Design the lower shell of a small indoor quadcopter, which carries its motors, boards and payload; 1,500 a year, for -20 to 50 °C and knocks against walls. Measured from the floor under the craft's middle, x forward, an upper shell closes it at height 34 with 2.5 mm screws at (17, ±21), (-75.5, ±12) and (75.5, ±22.8), and four motor mounts, 23 mm across, lie at the same height at (±48.5, ±66), each pulling up with 3.6 N. The belly takes a 42.5 × 30 mm heat sink from x 28 forward, a 16 mm sonar at the centre, two M2 payload screws at (0, ±18) for 150 g, often changed, and rubber feet at (29, ±21.5) and (-52, ±20.5); inside lie four boards up to 75 mm long, a USB-C socket and cooling air need openings in the tail at x -81, and the battery's clip hooks under the hull behind it, at height 30. A bezel with the camera closes the open nose and is screwed down at (73.2, ±14.2), height 26.5. Three 2 mm screws hold each motor mount to its arm, and a fourth, from below, clamps a cap that fills the outer, lower part of the motor's pod. The belly also needs openings for a payload connector at (18, 0), a flow camera at (-18, 0), a pairing button and lamp at (-18, ±11) and infrared LEDs at (-23, ±19).

So many seats and bosses, 1,500 times a year, call for one injection moulding. Polycarbonate takes the knocks, with walls of 1.3 mm.

The shell opens upward, so bosses, board posts and screw columns all draw in one direction. One slide at the tail forms the USB opening and six vents.

Each arm is an open channel that the motor mount closes, and its leads run inside. It deepens toward the body: 30 mm from the rotor axis it is 15.5 mm deep, where 3.6 N × 30 mm gives only about 1 MPa.

The payload screws are often undone, so their wells take brass M2 inserts in 3 mm holes, as do the heat sink's. Four of the shell screws form their own threads in cored columns; the two at the front pass up through wells. Stubs with 3 mm pegs carry the feet. Two lugs, reaching 3.6 mm behind the tail, hold the battery's clip.

The part in FreeCAD (millimetres):

```python
"""Hull."""

import math
import FreeCAD as App
import Part
from FreeCAD import Vector

WALL, DRAFT = 1.3, 1.0
SEAM = 34                                    # hull and upper frame meet here
TAIL, CHEEK, NOSE, NOSE_RAKE = -81, 83.6, 86.4, 0.14
PILOT_2, CLEAR_2, BOSS_2 = 1.6, 2.3, 4.4     # 2 mm thread-forming screws
PILOT_25, CLEAR_25, BOSS_25, WELL = 2.0, 2.8, 5.0, 5.4  # 2.5 mm shell screws, T8
INSERT_D, INSERT_LONG = 3, 3                 # M2 heat-set inserts
ROTOR_X, ROTOR_Y = 48.5, 66
ROTORS = {"front left": (ROTOR_X, ROTOR_Y, 1, 137), "front right": (ROTOR_X, -ROTOR_Y, -1, 189),
          "rear right": (-ROTOR_X, -ROTOR_Y, 1, 85), "rear left": (-ROTOR_X, ROTOR_Y, -1, 120)}
CENTRES = [r[:2] for r in ROTORS.values()]
SHOULDER_SCREWS = [(17, 21), (17, -21)]
TAIL_SCREWS = [(-75.5, 12), (-75.5, -12)]
CHIN_SCREWS = [(75.5, 22.8), (75.5, -22.8)]
PILOT_PLAY = 0.05
SOCKET_X = -67.5
PLUG = (5.9, 14.3)
HULL_ROWS = [(-83, 25.5, 23.5, 19.5, 16, 16.5), (-66, 28, 24.8, 15, 16, 12.4), (-50, 29, 25.6, 12.4, 16, 9.8),
             (-30, 29, 26, 10.4, 16, 7.9), (-10, 29, 26, 9.5, 16, 7), (30, 29, 26, 9.5, 16, 7), (50, 29, 26, 11, 16, 7.8),
             (65, 29, 25.8, 14, 15.5, 9.8), (74, 28.6, 25.2, 18, 14.5, 12.2), (83, 27, 22.5, 25.5, 11, 17.5), (90, 25.5, 20, 29, 9, 22)]
ARM_ROWS = [(22, 10.5, 13), (29.3, 9, 16), (36, 7.2, 18.5), (60, 6.2, 26.3)]  # y, half width, height of the keel
POD_R, POD_LOW, POD_STEP_Y, POD_STEP_Z = 11.5, 19.5, -2, 31
ARM_SCREWS, POD_SCREW = [(-4.3, -13.2), (4.3, -13.2), (0, -20)], (0, 7.9)   # from the rotor's axis, outward +y
BULKHEAD_Y = 30
ARM_PLUG_Z = 31.85
ARM_SOCKET = (8.4, 4.2)
FRONT_FEET, FRONT_FOOT = [(29, 21.5), (29, -21.5)], (6, 8.2, 6.4)           # height, top and bottom diameter
REAR_FEET, REAR_FOOT, FOOT_PEG = [(-52, 20.5), (-52, -20.5)], (5, 6.6, 4.6), 3
PANEL_LOW, PANEL_TOP, PANEL_STEP, PANEL_END, PANEL_HALF, RIM_LOW = 6.4, 8.8, -25, -48, 8.2, 6.7
GROOVE_X, GROOVE_HALF, GROOVE_TOP, SKID_LOW = -61.5, 13.5, 11.9, 12.9   # the seam across the belly, and the skid behind it
LUG_END, LUG_Y, LUG_LOW = TAIL - 3.6, (7, 10), 30   # the two lugs that the tail clip hooks under
SONAR_D, PAYLOAD_X, PAYLOAD_WELLS, PAYLOAD_SEAT = 16, 18, [(0, 18), (0, -18)], 11.5
FLOW_AT, BUTTON_AT, STATUS_AT, BELLY_LEDS = (-18, 0), (-18, 11), (-18, -11), [(-23, 19), (-23, -19)]
VENT_Y, VENT_WIDE, VENT_LONG, VENT_Z = (7.5, 16, 19), 1.6, 6.5, 24.7   # the air leaves through the tail
SINK_X0 = 28
SINK_X1 = 70.5
SINK_HALF = 15
SINK_SEAT = 11.4
SINK_ARCH = 57                               # radius of its front edge
SINK_SCREWS = [(65.5, 11), (65.5, -11), (31.2, 0), (60.3, 0)]
PEDESTAL_X0 = 36
PEDESTAL_X1 = 55
PEDESTAL_HALF = 7
POWER, POWER_HOLES = (-71, -22, 23.5, 19.5, 1.6), [(SOCKET_X, 18), (SOCKET_X, -18), (-43, 20), (-43, -20)]
FLIGHT, FLIGHT_HOLES = (-20, 55, 17.5, 20, 1.2), [(-6.5, 12), (-6.5, -12), (23.5, 12), (23.5, -12)]
VIDEO, VIDEO_HOLES = (27, 57.5, 20.5, 15, 1.0), [(33, 17.5), (33, -17.5), (54.5, 17.5), (54.5, -17.5)]
SENSOR, SENSOR_HOLES = (-39.5, -10, 23.3, 15, 1.0), [(-35.5, 10), (-35.5, -10)]
POWER_TOP = POWER[3] + POWER[4]
USB_TONGUE = (-79, 8.8)
USB_Z = POWER_TOP + 1.6
USB_MOUTH = USB_TONGUE[0] - 1.35
USB_PLAY = 0.2
DAMPER_BORE = 4.2
DAMPER_LIP = 1.8
DAMPER_SQUEEZE = 0.4
DAMPER_SEAT, DAMPER_TOP = FLIGHT[3] - DAMPER_LIP, FLIGHT[3] + FLIGHT[4] + DAMPER_LIP - DAMPER_SQUEEZE
BEZEL_SCREWS = [(73.2, 14.2), (73.2, -14.2)]
EAR_Z = 26.5
EAR_THICK = 1.5


def XY(u, v, w):
    """A point of a profile seen from above, at height w."""
    return Vector(u, v, w)


def XZ(u, v, w):
    """A point of a profile seen from the right side, w toward -y."""
    return Vector(u, -w, v)


def YZ(u, v, w):
    """A point of a profile seen from the front, at x = w."""
    return Vector(w, u, v)


def lean(height, degrees=DRAFT):
    return abs(height) * math.tan(math.radians(degrees))


def both_sides(half):
    """A closed outline from its half on the + side."""
    return [*half, *((-p[0], *p[1:]) for p in half[::-1] if p[0])]


def turned(profile, x=0, y=0):
    """An (r, z) outline revolved about an upright axis."""
    body = face(profile, XZ).revolve(Vector(0, 0, 0), Vector(0, 0, 1), 360)
    return body.translated(Vector(x, y, 0))


def post(x, y, z0, z1, d, draft=DRAFT):
    """A boss or cored hole, d across at z0, that narrows toward z1 (widens, if the draft is negative)."""
    return turned([(0, z0), (d / 2, z0), (d / 2 - lean(z1 - z0, draft), z1), (0, z1)], x, y)


def inset(outline, by):
    """A polygon with each side moved inward by its own amount."""
    sides = list(zip(outline, [*outline[1:], outline[0]]))
    way = math.copysign(1, sum(a[0] * b[1] - a[1] * b[0] for a, b in sides))
    lines = []
    for (a, b), shift in zip(sides, by):
        length = math.dist(a[:2], b[:2])
        nx, ny = way * (a[1] - b[1]) / length, way * (b[0] - a[0]) / length
        lines.append((nx, ny, nx * a[0] + ny * a[1] + shift))
    corners = []
    for (a, b, c), (d, e, f), old in zip([lines[-1], *lines], lines, outline):
        corners.append(((c * e - b * f) / (a * e - b * d), (a * f - c * d) / (a * e - b * d), *old[2:]))
    return corners


def bezier(*poles):
    curve = Part.BezierCurve()
    curve.setPoles(list(poles))
    return curve.toShape()


def face(outline, plane=XY, at=0):
    """A polygon; a third number at a corner blends it over that distance."""
    def toward(p, q):
        cut = min(p[2], 0.45 * math.dist(p[:2], q[:2])) if len(p) > 2 else 0
        way = (Vector(q[0], q[1], 0) - Vector(p[0], p[1], 0)).normalize()
        return plane(p[0] + way.x * cut, p[1] + way.y * cut, at)
    edges = []
    for before, p, after in zip([outline[-1], *outline], outline, [*outline[1:], outline[0]]):
        if len(p) > 2:
            edges.append(bezier(toward(p, before), plane(p[0], p[1], at), toward(p, after)))
        edges.append(Part.LineSegment(toward(p, after), toward(after, p)).toShape())
    return Part.Face(Part.Wire(edges))


def lofted(sections, ruled=True):
    return Part.makeLoft([section.OuterWire for section in sections], True, ruled, False, 8)


def prism(outline, z0, z1, draft=DRAFT, plane=XY):
    """An outline drawn at z0 and extruded to z1, narrowing by the draft."""
    return lofted([face(outline, plane, z0), face(inset(outline, [lean(z1 - z0, draft)] * len(outline)), plane, z1)])


def rectangle(x0, x1, y0, y1):
    return [(x0, y0), (x1, y0), (x1, y1), (x0, y1)]


def block(x0, x1, y0, y1, z0, z1, draft=DRAFT):
    return prism(rectangle(x0, x1, y0, y1), z0, z1, draft)


def across(outline, half=60):
    """An (x, z) outline extruded to both sides."""
    return prism(outline, -half, half, 0, XZ)


def along(outline, x0, x1, draft=0):
    """A (y, z) outline extruded along x."""
    return prism(outline, x0, x1, draft, YZ)


def pair(shape):
    """A feature of the left side, and its mirror image."""
    return [shape, shape.mirror(Vector(0, 0, 0), Vector(0, 1, 0))]


def faired(rows, count):
    """Rows at even steps, on curves through the given ones that never overshoot them."""
    rates = [[(v - u) / (b[0] - a[0]) for u, v in zip(a, b)] for a, b in zip(rows, rows[1:])]
    slopes = [rates[0], *([2 * p * q / (p + q) if p * q > 0 else 0 for p, q in zip(a, b)] for a, b in zip(rates, rates[1:])), rates[-1]]
    out = []
    for i in range(count):
        x = rows[0][0] + (rows[-1][0] - rows[0][0]) * i / (count - 1)
        k = max(j for j in range(len(rows) - 1) if rows[j][0] <= x)
        h = rows[k + 1][0] - rows[k][0]
        t = (x - rows[k][0]) / h
        out.append([(1 + 2 * t) * (1 - t) ** 2 * a + t * (1 - t) ** 2 * h * p + t * t * (3 - 2 * t) * b + t * t * (t - 1) * h * q
                    for a, b, p, q in zip(rows[k], rows[k + 1], slopes[k], slopes[k + 1])])
    return out


def skin(rows, section, wall, count):
    """A smooth body along x; with a wall, the room inside it, which runs out past the sections' closing side."""
    rows = faired(rows, count)
    outlines = [section(*row[1:]) for row in rows]
    sections = []
    for k, (row, outline) in enumerate(zip(rows, outlines)):
        a, b = max(k - 1, 0), min(k + 1, count - 1)
        walls = []
        for i in range(len(outline) - 1):
            side = (Vector(*outline[i + 1][:2]) - Vector(*outline[i][:2])).normalize()
            drift = sum((Vector(*outlines[b][j][:2]) - Vector(*outlines[a][j][:2]) for j in (i, i + 1)), Vector()) * 0.5
            walls.append(wall * math.hypot(1, side.cross(drift).z / (rows[b][0] - rows[a][0])))
        sections.append(face(inset(outline, [*walls, -wall]), YZ, row[0]))
    return lofted(sections, ruled=False)


def corner(x, y):
    """The place of a pod's features: origin under the rotor, +y outward."""
    return App.Placement(Vector(x, y, 0), App.Rotation(Vector(0, 0, 1), 0 if y > 0 else 180)).toMatrix()


def hull_section(width, chine, high, belly, low):
    return both_sides([(width, SEAM), (chine, high, 4.5), (belly, low, 3)])


def nose_x(z):
    """The raked face that the bezel lies on."""
    return NOSE - NOSE_RAKE * (SEAM - z)


def bullet(wall=0.0):
    """The outline of a motor pod, about the z axis."""
    top = SEAM + wall
    rim, tip = Vector(POD_R - wall, 0, top), Vector(1.5, 0, POD_LOW + wall)
    side = bezier(rim, Vector(POD_R - 0.2 - wall, 0, 26 + 0.4 * wall), Vector(7.5 - 0.4 * wall, 0, POD_LOW + 0.4 + wall), tip)
    rest = Part.makePolygon([tip, Vector(0, 0, POD_LOW + wall), Vector(0, 0, top), rim])
    return Part.Face(Part.Wire([side, *rest.Edges])).revolve(Vector(0, 0, 0), Vector(0, 0, 1), 360)


def pod_step(grow=0.0):
    """The outer, lower part of a pod, which its cap fills."""
    y, z = POD_STEP_Y - grow, POD_STEP_Z + grow
    return along([(y, z), (15, z), (15, 17), (y - lean(z - 17, 1.5), 17)], -15, 15)


def arm(wall=0.0):
    """An arm with its pod, about the rotor's axis, outward +y."""
    keel = lambda half, low: inset(both_sides([(half, SEAM), (half * 0.5, low, 2.6)]), [wall, 1.05 * wall, wall, -wall])
    body = lofted([face(keel(half, low), XZ, ROTOR_Y - y) for y, half, low in ARM_ROWS])
    body = body.fuse(bullet(wall).rotated(Vector(0, 0, 0), Vector(0, 0, 1), 90))
    return body.cut(pod_step(wall))


def tub(wall=0.0):
    """The hull's body with its prow and four arms."""
    tail, cheek, rise = TAIL + wall, CHEEK - 1.05 * wall, SEAM + 2
    flank = lambda top, half, low: inset(both_sides([(top, SEAM), (half, low, 1.5)]), [1.05 * wall, 1.1 * wall, 1.05 * wall, -wall])
    past = float(wall == WALL)
    prow = lofted([face(flank(24.5, 9.5, 12.4), YZ, 70), face(flank(20.8, 6.3, 19), YZ, NOSE + 1.8)])
    prow = prow.common(across([(69, 5), (nose_x(5) + past, 5), (nose_x(rise) + past, rise), (69, rise)]))
    body = skin(HULL_ROWS, hull_section, wall, 22)
    body = body.common(across([(tail - 0.07, rise), (tail + 1, 4), (71 - 1.2 * wall, 4), (cheek - 2, 22 + 0.3 * wall), (cheek + 0.3, rise)]))
    body = body.fuse(prow)
    return body.fuse([arm(wall).transformed(corner(x, y)) for x, y in CENTRES])


def at_corners(places):
    return [(x + math.copysign(1, y) * u, y + math.copysign(1, y) * v) for x, y in CENTRES for u, v in places]


def led_shaft(x, y, wall=0.0):
    """The window of a belly LED, up to the sensor board."""
    return block(x - 11 - wall, x + 11 + wall, y - 3.1 - wall, y + 3.1 + wall, SENSOR[3] + (0 if wall else 1), 5, -DRAFT)


def foot_peg(z):
    return [(FOOT_PEG / 2, z), (FOOT_PEG / 2 - 0.03, z - 3), (0, z - 3)]


def slot(length, width, depth):
    """A slot along y, length overall, cut depth deep along x."""
    r = width / 2
    c = length / 2 - r
    outline = Part.Wire([Part.LineSegment(Vector(0, -c, -r), Vector(0, c, -r)).toShape(),
                         Part.Arc(Vector(0, c, -r), Vector(0, c + r, 0), Vector(0, c, r)).toShape(),
                         Part.LineSegment(Vector(0, c, r), Vector(0, -c, r)).toShape(),
                         Part.Arc(Vector(0, -c, r), Vector(0, -c - r, 0), Vector(0, -c, -r)).toShape()])
    return Part.Face(outline).extrude(Vector(depth, 0, 0))


def tail_openings(reach=3):
    """For a USB-C receptacle, 9 x 3.2 over its shell; and the vents beside it."""
    usb = slot(9 + 2 * USB_PLAY, 3.2 + 2 * USB_PLAY, reach + 2.5)
    vent = slot(VENT_LONG, VENT_WIDE, reach + 2.5).rotated(Vector(0, 0, 0), Vector(1, 0, 0), 90)
    return [usb.translated(Vector(TAIL - reach, 0, USB_Z)),
            *(vent.translated(Vector(TAIL - reach, side * y, VENT_Z)) for y in VENT_Y for side in (1, -1))]


def round_sink(grow, z0, z1, draft=DRAFT):
    """The outline of the heat sink, grown on all sides."""
    outline = block(SINK_X0 - grow, SINK_X1 + 5, -SINK_HALF - grow, SINK_HALF + grow, z0, z1, draft)
    return outline.common(post(SINK_X1 - SINK_ARCH, 0, z0, z1, 2 * (SINK_ARCH + grow), draft))


def bulkhead():
    # Across an arm's root; the motor's socket sits in its notch, under the mount
    y, half = BULKHEAD_Y - ROTOR_Y, ARM_SOCKET[0] / 2 + PILOT_PLAY
    notch = block(-half, half, y - 2, y + 2, ARM_PLUG_Z - ARM_SOCKET[1] / 2, SEAM + 1, -DRAFT)
    return block(-11, 11, y - 0.5, y + 0.5, SEAM, 12, -0.6).cut(notch)


columns = [*SHOULDER_SCREWS, *TAIL_SCREWS]
boards = [(x, y, size[3], size[4]) for holes, size in ((POWER_HOLES, POWER), (VIDEO_HOLES, VIDEO), (SENSOR_HOLES, SENSOR)) for x, y in holes]
boards += [(x, y, EAR_Z, EAR_THICK) for x, y in BEZEL_SCREWS]
lugs = at_corners(ARM_SCREWS[:2])
bosses = [*(post(x, y, SEAM, 5, BOSS_25, -0.6) for x, y in columns),
          *(block(TAIL - 1, x, y - 0.55, y + 0.55, SEAM - 1, 10, -0.6) for x, y in TAIL_SCREWS),
          *(post(x, y, SEAM, 5, WELL + 2 * WALL, -0.6) for x, y in CHIN_SCREWS),
          *(post(x, y, top, 5, BOSS_2, -0.6) for x, y, top, _ in boards),
          *(post(SOCKET_X, side * (PLUG[1] / 2 + 2), POWER[3], 5, 2.4, -0.6) for side in (1, -1)),   # they take the battery's push off the board
          *(bulkhead().transformed(corner(x, y)) for x, y in CENTRES),
          *(post(x, y, DAMPER_SEAT, 5, DAMPER_BORE + 0.7, -0.6).fuse(post(x, y, DAMPER_SEAT, DAMPER_TOP, DAMPER_BORE - 0.02, 0.6)) for x, y in FLIGHT_HOLES),
          *(post(x, y, SEAM, 15, BOSS_2 - 0.2, -0.6) for x, y in at_corners(ARM_SCREWS)),
          *(turned([(0, 5), (4.6, 5), (4.4, PAYLOAD_SEAT + WALL), (3, PAYLOAD_SEAT + WALL), (2.9, PAYLOAD_SEAT + 5.5), (0, PAYLOAD_SEAT + 5.5)], x, y) for x, y in PAYLOAD_WELLS),
          *(post(x, y, VIDEO[3] - 0.4, 5, INSERT_D + 2.2, -0.6) for x, y in SINK_SCREWS)]
bosses += pair(block(TAIL - 1, USB_MOUTH + 6, 1.2, 2.2, POWER[3], 10, -0.6))   # two ribs bed the power board's tongue under the USB socket
seats = [round_sink(1.45, SINK_SEAT + WALL, 5, -DRAFT),
         post(0, 0, 12.5, 5, SONAR_D + 2.6, -DRAFT), *(led_shaft(x, y, 1.1) for x, y in BELLY_LEDS)]
feet = [*(turned([(0, 19), (5.1, 19), (5, 13.5), (REAR_FOOT[1] / 2, REAR_FOOT[0]), *foot_peg(REAR_FOOT[0])], x, y) for x, y in REAR_FEET),
        *(turned([(0, 17), (4.9, 17), (4.8, 10.5), (FRONT_FOOT[1] / 2, FRONT_FOOT[0]), *foot_peg(FRONT_FOOT[0])], x, y) for x, y in FRONT_FEET)]
keel = across([(73, 13.6), (73, 12.2), (nose_x(16.6), 16.6), (nose_x(18), 18)], 4).common(along(both_sides([(3.5, 19), (2.9, 11)]), 70, 90))
skid = across([(-68, SKID_LOW + 0.2), (-76.5, SKID_LOW, 1.5), (-79.5, 16.2), (-68, 13.7)], 4).common(along(both_sides([(3.4, 17), (2.6, 12)]), -90, -60))
catches = pair(block(LUG_END, TAIL + 0.6, *LUG_Y, SEAM, LUG_LOW, 0.6))
ledge = block(-3.2, 3.2, 28, 32.4, SEAM, SEAM - 2).fuse(lofted([face(rectangle(-1, 1, 27.9, 31), at=SEAM - 2), face(rectangle(-0.7, 0.7, 25.7, 26.4), at=15)]))
openings = [round_sink(0.25, SINK_SEAT, 4, -DRAFT),
            block(PEDESTAL_X0 - 0.5, PEDESTAL_X1 + 0.5, -PEDESTAL_HALF - 0.5, PEDESTAL_HALF + 0.5, 9, 13, 0),
            turned([(0, 5), (SONAR_D / 2 - 0.5, 5), (SONAR_D / 2 - 0.5, PANEL_TOP), (SONAR_D / 2 + 0.03, PANEL_TOP), (SONAR_D / 2 + 0.08, 14), (0, 14)]),
            block(PAYLOAD_X - 2.7, PAYLOAD_X + 2.7, -6.3, 6.3, 5, 10, 0), *tail_openings(),
            post(*FLOW_AT, 5, 10, 9.5, 0), post(*BUTTON_AT, 5, 10, 4, 0), post(*STATUS_AT, 5, 10, 3.4, 0), *(led_shaft(x, y) for x, y in BELLY_LEDS),
            *(turned([(0, 4), (3.3, 4), (3.2, PAYLOAD_SEAT), (INSERT_D / 2, PAYLOAD_SEAT), (INSERT_D / 2, PAYLOAD_SEAT + 4.3), (0, PAYLOAD_SEAT + 4.3)], x, y) for x, y in PAYLOAD_WELLS),
            *(turned([(0, 19.5), (3.75, 19.5), (3.65, 13.8), (2.1, REAR_FOOT[0] + WALL), (0, REAR_FOOT[0] + WALL)], x, y) for x, y in REAR_FEET),
            *(post(x, y + math.copysign(0.8, y), FRONT_FOOT[0] + WALL, 12, 4, -DRAFT) for x, y in FRONT_FEET)]
holes = [*(turned([(0, 8), (WELL / 2 + 0.26, 8), (WELL / 2, SEAM - 1.4), (CLEAR_25 / 2, SEAM - 1.4), (CLEAR_25 / 2, SEAM + 1), (0, SEAM + 1)], x, y) for x, y in CHIN_SCREWS),
         *(post(x, y, SEAM, SEAM - 7.6, PILOT_25 + 0.08, 0.6) for x, y in columns),
         *(post(x, y, top, top + thick - 6.6, PILOT_2 + 0.06, 0.6) for x, y, top, thick in boards),
         *(post(x, y, DAMPER_TOP, DAMPER_TOP - 6.6, PILOT_2 + 0.06, 0.6) for x, y in FLIGHT_HOLES),
         *(post(x, y, SEAM, SEAM - 4.8, PILOT_2, 0) for x, y in at_corners(ARM_SCREWS)),
         *(post(x, y, POD_STEP_Z - 1, SEAM, CLEAR_2, 0) for x, y in at_corners([POD_SCREW])),
         *(post(x, y, SINK_SEAT - 1, SINK_SEAT + INSERT_LONG + 0.3, INSERT_D, 0) for x, y in SINK_SCREWS)]

hull = tub().fuse([*feet, keel, skid, *catches, *pair(ledge), round_sink(0, SINK_SEAT + 1, SINK_SEAT),
                   *(turned([(0, SEAM), (2.3, SEAM), (2.2, 29), (1.2, 27.9), (0, 27.9)], x, y) for x, y in lugs)])
hull = hull.cut(tub(WALL).cut([*bosses, *seats]))
# the sensor panel, which runs out toward the tail, and the rims round wells, button and lamp
hull = hull.fuse(block(PANEL_STEP, 24.5, -PANEL_HALF, PANEL_HALF, PANEL_TOP, PANEL_LOW))
runout = across([(PANEL_STEP + 0.1, PANEL_LOW), (PANEL_END, 9.1), (PANEL_END, 10.3), (PANEL_STEP + 0.1, 8.4)])
hull = hull.fuse(runout.common(
    prism([(x, y, *blend) for y, x, *blend in both_sides([(PANEL_HALF - 0.1, PANEL_STEP + 1), (PANEL_HALF - 2, PANEL_END + 0.3, 4)])], 11, 6)))
hull = hull.fuse([turned([(0, RIM_LOW), (4.4, RIM_LOW), (5, 8.2), (5, 9.2), (0, 9.2)], x, y) for x, y in PAYLOAD_WELLS])
hull = hull.fuse([post(x, y, RIM_LOW, 8.2, 6.4, -20) for x, y in (BUTTON_AT, STATUS_AT)])
hull = hull.cut([*openings, *holes, block(GROOVE_X - 0.5, GROOVE_X + 0.5, -GROOVE_HALF, GROOVE_HALF, GROOVE_TOP, 10, -3)])

result = hull.removeSplitter()
Part.show(result)
```
